The roof of a drone's cover is thin formed plastic, 2.5 mm thick, held by four screws. Crews put tools down on it. It needs a part on top that spreads the screws' load and can be changed when it is scratched.

- Datum: the middle of the four screws, which stand 70 mm in front and behind and 108 mm to each side.
- The roof is flat from 128.5 mm in front of the datum to 130 mm behind it, and 123.5 mm to each side. Beyond that it slopes.
- The screws are M4 × 12 with 7.6 mm heads. They must enter the posts under the roof by at least 7 mm.
- Satellite and radio modules work underneath, so the part must not screen them.
- It lives outdoors, in ash and spray.
- Quantity: 120 a year.

Metal would screen the modules, so the plate is ABS sheet. Bare ABS turns brittle in sunlight, so the sheet is bought with a co-extruded ASA cap, and the cap faces up. A flat outline with four holes needs no tool of its own: it is routed. A laser would melt the edges of ABS and give off poisonous fumes.

Screw length sets the upper limit of thickness. After the 2.5 mm roof and 7 mm in the post, 2.5 mm is left. I take 1.5 mm, so the screws enter 8 mm, two diameters of thread.

The plate is 252 × 242 mm and sits 2 mm forward of the datum. It reaches 128 mm in front, 124 mm behind and 121 mm to each side, so it lies wholly on the flat and no edge stands over a slope where it could be caught and lifted. Corners are rounded to 6 mm.

The 4.5 mm holes leave the M4 screws room for the spread of a formed roof. From each hole's centre to the nearest edge there are 13 mm.

The model, in build123d:

```python
"""Top panel, routed from ABS sheet with a co-extruded ASA cap. The cap faces up, at z = PANEL_T."""

from build123d import *

CLEAR = {3: 3.4, 4: 4.5, 5: 5.5, 6: 6.6, 10: 10.5}
quad = lambda x, y: [(x, y), (-x, y), (-x, -y), (x, -y)]
COVER_POSTS = quad(70, 108)
PANEL_SIZE, PANEL_T, PANEL_X = (252, 242), 1.5, -2

with BuildPart() as panel:
    with BuildSketch():
        with Locations((PANEL_X, 0)):
            RectangleRounded(*PANEL_SIZE, 6)
        with Locations(*COVER_POSTS):
            Circle(CLEAR[4] / 2, mode=Mode.SUBTRACT)
    extrude(amount=PANEL_T)

result = panel.part
```
